A drone's battery pack, up to 350 g, is strapped down on a small plastic deck and must not slide or chafe there. Design what goes between the two.

The deck's top is flat. Seen from above, with the origin at the craft's middle and y toward the tail, its corners are at (±16, -14.5), (±16, 16.5) and (±9, 23) mm, rounded to radii of 3, 4 and 4 mm in that order. Four screw heads, 5.7 mm across, stand beside it at (±22.3, -16.5) and (±16.5, 22.3). Their tops are 0.45 mm higher than the deck, and the pack, which overhangs, must not rest on them. The strap runs beneath the deck and doesn't touch this part.

At full thrust the pack presses with 4.4 times its weight, 15 N, and the strap's pull is taken as 40 N more. Use is dry, 0 to 40 °C. Yearly need: 2,000.

Grip and a little height are all that is asked, so this is a flat piece of self-adhesive rubber, cut with one stroke of a steel-rule die.

The thickness is 1.5 mm. The screw heads reach 0.45 mm above the deck, which leaves 1.05 mm under the pack. The pad has about 900 mm² of face, so 55 N is only 0.06 MPa and hardly closes that gap.

The outline follows the deck, 1.2 mm inside its edge, so hand placing can be slightly off without an edge hanging over and peeling. Three slots of 10 x 3 mm lie across the middle, 8 mm apart, with 5 mm of rubber between them, wide enough to peel and place without tearing.

CAD program (CadQuery, mm):

```python
"""Battery pad."""

import cadquery as cq

DECK_HALF = [(16, -14.5, 3), (16, 16.5, 4), (9, 23, 4)]
PAD_T, PAD_INSET, PAD_SLOT, PAD_SLOTS = 1.5, 1.2, (10, 3), [(0, 4 + 8 * k) for k in (-1, 0, 1)]


def both(half):
    """Corners of the +x half, and their mirror images."""
    return [*half, *((-c[0], *c[1:]) for c in reversed(half) if c[0])]


DECK = both(DECK_HALF)

pad = (
    cq.Workplane("XY")
    .polyline([(x, y) for x, y, _ in DECK])
    .close()
    .offset2D(-PAD_INSET, "intersection")
    .extrude(PAD_T)
)
pad = pad.edges("|Z").edges("not <Y").fillet(DECK_HALF[1][2] - PAD_INSET)
pad = pad.edges("|Z").edges("<Y").fillet(DECK_HALF[0][2] - PAD_INSET)

slots = cq.Workplane("XY").pushPoints(PAD_SLOTS).slot2D(*PAD_SLOT).extrude(PAD_T)

result = pad.cut(slots)
```
